A ball nut drives a carriage through this bracket. Datum: screw axis x 0, z 0, mid-length y 0; mm.

- Carriage: flat seat at z 23 between walls at x ±34, which reach down to z 1; M6 screws from above on 50 by 24.
- Nut: body 36, flange seated at y 20, six M6 screws on a 47 circle at 0, ±45, 135, 180 and 225°. The nut must be able to shift about 0.2 sideways and in height to find its axis.
- The nut takes grease through a 3 mm port in the flange's seat, on the same circle at 202.5°. The nipple, M6, comes from the left at z −3.5.
- Four 20 mm bumpers with M6 studs, 10 long, at x ±31.5, z −26, seated at y ±20. A pair takes 5 kN in a crash.
- Guide blocks at x ±43; tray floor at z −41.
- 150 a year, for a cleanroom.

Nut flange and carriage seat must be square to each other, so both faces are cut in one set-up, in 6061.

The nut's passage is 36.5 mm, which leaves 0.25 all round for it to settle before its screws are tightened. The upper part is 64 wide and fits between the carriage's walls with 2 mm each side. Below z −14 it widens to 84, so that two ears back the bumpers and still pass the blocks by 1 mm. The underside at z −38 leaves 3 mm above the tray.

Grease needs a way round the nut's bore. It enters at the left, meets a 4.2 mm hole drilled down from the top, and leaves through a 3 mm hole to the flange. The top of the cross hole is tapped M5 for a plug, and a shallow seat round the outlet holds an O-ring. These are straight drillings, and 1.4 mm of wall is left between the cross hole and the nut's passage.

The part in build123d (millimetres):

```python
"""Nut bracket. The nut floats in it, in height and sideways. With the flange screws finger-tight, so that the nut squares it, and the carriage run
up to the screw's thrust bearings, it is screwed tight to the carriage; the flange screws are then eased, and tightened last."""

import math
from dataclasses import dataclass
from build123d import *

DOWN = (0, 0, -1)
FRONT = (0, -1, 0)
BACK = (0, 1, 0)
RIGHT = (1, 0, 0)
PITCH = {2.5: 0.45, 3: 0.5, 4: 0.7, 5: 0.8, 6: 1, 8: 1.25}
CLEARANCE = {2.5: 2.9, 3: 3.4, 4: 4.5, 5: 5.5, 6: 6.6, 8: 9, 10: 11}
COUNTERBORE = {4: 8, 5: 9.5, 6: 11, 8: 14}
RUN_OUT = 3  # pitches of drilled hole beyond a blind thread
LEAD_IN = 0.5


@dataclass(frozen=True)
class Holes:
    """Like holes that start at points and run along way. kind: tap or clear (d is the screw's size), drill, spot, ream, bore or slot."""
    kind: str
    d: float
    depth: float
    points: list
    way: tuple = DOWN
    blind: bool = False
    sunk: float = 0  # depth of the counterbore
    stretch: tuple = None  # from centre to centre of a slot's ends


def row(count, pitch):
    return [(k - (count - 1) / 2) * pitch for k in range(count)]


def grid(us, vs):
    return [(u, v) for u in us for v in vs]


def circle(radius, angles):
    return [(radius * math.cos(math.radians(a)), radius * math.sin(math.radians(a))) for a in angles]


def at_y(y, pattern):
    return [(x, y, z) for x, z in pattern]


def at_z(z, pattern):
    return [(x, y, z) for x, y in pattern]


CENTRE = [(0, 0)]
AXIS_Z = 57  # the screw's axis above the track's underside, from which GREASE_Z and SADDLE_Z count too
BASE_T = 10
SEAT_H = 21
BLOCK_H = 30
GREASE_Z = 53.5
NIPPLE_STUD = 5
SADDLE_Z = BASE_T + SEAT_H + BLOCK_H
TUNNEL_H = 19
NUT_D = 36
NUT_BOLT_R = 23.5
NUT_PATTERN = circle(NUT_BOLT_R, (-45, 0, 45, 135, 180, 225))
NUT_FLOAT = 0.25  # all round the nut in its bracket
[NUT_PORT], NUT_PORT_D = circle(NUT_BOLT_R, [202.5]), 3  # the grease port in the flange's seat
O_RING_BORE, O_RING_CORD, O_RING_SEAT = 4, 1, 0.75
BRACKET_W, BRACKET_L, BRACKET_DROP, EAR_W, EAR_TOP = 64, 40, 38, 84, -14
BRACKET_TOP = SADDLE_Z + TUNNEL_H - AXIS_Z
BUMPER_STUD = 10
BUMPER_PATTERN = grid(row(2, 63), [-26])
BRACKET_PATTERN = grid(row(2, 50), row(2, 24))
BRACKET_HOLES = {
    "nut passage": Holes("drill", NUT_D + 2 * NUT_FLOAT, BRACKET_L, at_y(BRACKET_L / 2, CENTRE), FRONT),
    "flange screws": Holes("tap", 6, 12, at_y(BRACKET_L / 2, NUT_PATTERN), FRONT, blind=True),
    "saddle screws": Holes("tap", 6, 12.5, at_z(BRACKET_TOP, BRACKET_PATTERN), blind=True),
    "near bumpers": Holes("tap", 6, BUMPER_STUD + 2, at_y(-BRACKET_L / 2, BUMPER_PATTERN), BACK, blind=True),
    "far bumpers": Holes("tap", 6, BUMPER_STUD + 2, at_y(BRACKET_L / 2, BUMPER_PATTERN), FRONT, blind=True),
    # Grease comes in at the left side, goes down the plugged cross way, and out to the nut's flange.
    "grease inlet": Holes("tap", 6, NIPPLE_STUD + 2, [(-BRACKET_W / 2, 0, GREASE_Z - AXIS_Z)], RIGHT, blind=True),
    "cross way": Holes("drill", 4.2, BRACKET_TOP - NUT_PORT[1] + NUT_PORT_D, [(NUT_PORT[0], 0, BRACKET_TOP)], blind=True),
    "grease plug": Holes("tap", 5, 7, [(NUT_PORT[0], 0, BRACKET_TOP)], blind=True),
    "grease outlet": Holes("drill", NUT_PORT_D, BRACKET_L / 2, at_y(BRACKET_L / 2, [NUT_PORT]), FRONT, blind=True),
    "O-ring seat": Holes("spot", O_RING_BORE + 2 * O_RING_CORD, O_RING_SEAT, at_y(BRACKET_L / 2, [NUT_PORT]), FRONT, blind=True),
}


def both_sides(half, free=0):
    """A section from its right half, a function that is given free on the right and 0 on the left."""
    return half(free) + [(-x, z) for x, z in reversed(half(0))]


BRACKET_SECTION = both_sides(lambda _: [(EAR_W / 2, -BRACKET_DROP), (EAR_W / 2, EAR_TOP), (BRACKET_W / 2, EAR_TOP), (BRACKET_W / 2, BRACKET_TOP)])


def pierce(*groups):
    """Cuts groups of holes into the part being built."""
    for h in groups:
        with Locations(*[Plane(p, x_dir=h.stretch, z_dir=-Vector(h.way)).location for p in h.points]):
            if h.kind in ("ream", "bore"):
                add(fitted_hole(h), mode=Mode.SUBTRACT)
            elif h.kind == "slot":
                add(fitted_slot(h), mode=Mode.SUBTRACT)
            elif h.sunk:
                CounterBoreHole(CLEARANCE[h.d] / 2, COUNTERBORE[h.d] / 2, h.sunk, h.depth)
            else:
                Hole((CLEARANCE[h.d] if h.kind == "clear" else h.d) / 2, h.depth)
            if h.blind and h.kind == "tap":
                Hole(pilot(h)[0] / 2, pilot(h)[1])


def fitted_hole(h):
    """The room that a reamed or bored hole takes, with its lead-in; a blind reamed one ends in the drill's point."""
    r, (drill, deep) = h.d / 2, pilot(h)
    end = [(drill / 2, -h.depth), (drill / 2, -deep), (0, -deep - 0.3 * drill)] if h.blind and h.kind == "ream" else [(0, -h.depth)]
    with BuildPart() as room:
        revolve(outline([(0, 0), (r + LEAD_IN, 0), (r, -LEAD_IN), (r, -h.depth), *end]), Axis.Z)
    return room.part


def fitted_slot(h):
    """The room that a dowel's slot takes, with its lead-in."""
    with BuildPart() as room:
        with BuildSketch():
            SlotCenterToCenter(math.hypot(*h.stretch), h.d)
        extrude(amount=-h.depth)
        with BuildSketch():
            SlotCenterToCenter(math.hypot(*h.stretch), h.d + 2 * LEAD_IN)
        extrude(amount=-LEAD_IN, taper=45)
    return room.part


def pilot(h):
    """Diameter and depth of the hole drilled ahead of a tap or reamer."""
    return (round(h.d - PITCH[h.d], 2), h.depth + RUN_OUT * PITCH[h.d]) if h.kind == "tap" else (h.d - 0.15, h.depth + 1)


def outline(points, plane=Plane.XZ, radius=0):
    """A closed polygon as a sketch, with rounded corners if a radius is given."""
    with BuildSketch(plane) as sketch:
        with BuildLine():
            Polyline(*points, close=True)
        make_face()
        if radius:
            fillet(sketch.vertices(), radius)
    return sketch.sketch


with BuildPart() as part:
    extrude(outline(BRACKET_SECTION), BRACKET_L / 2, both=True)
    pierce(*BRACKET_HOLES.values())

result = part.part
```
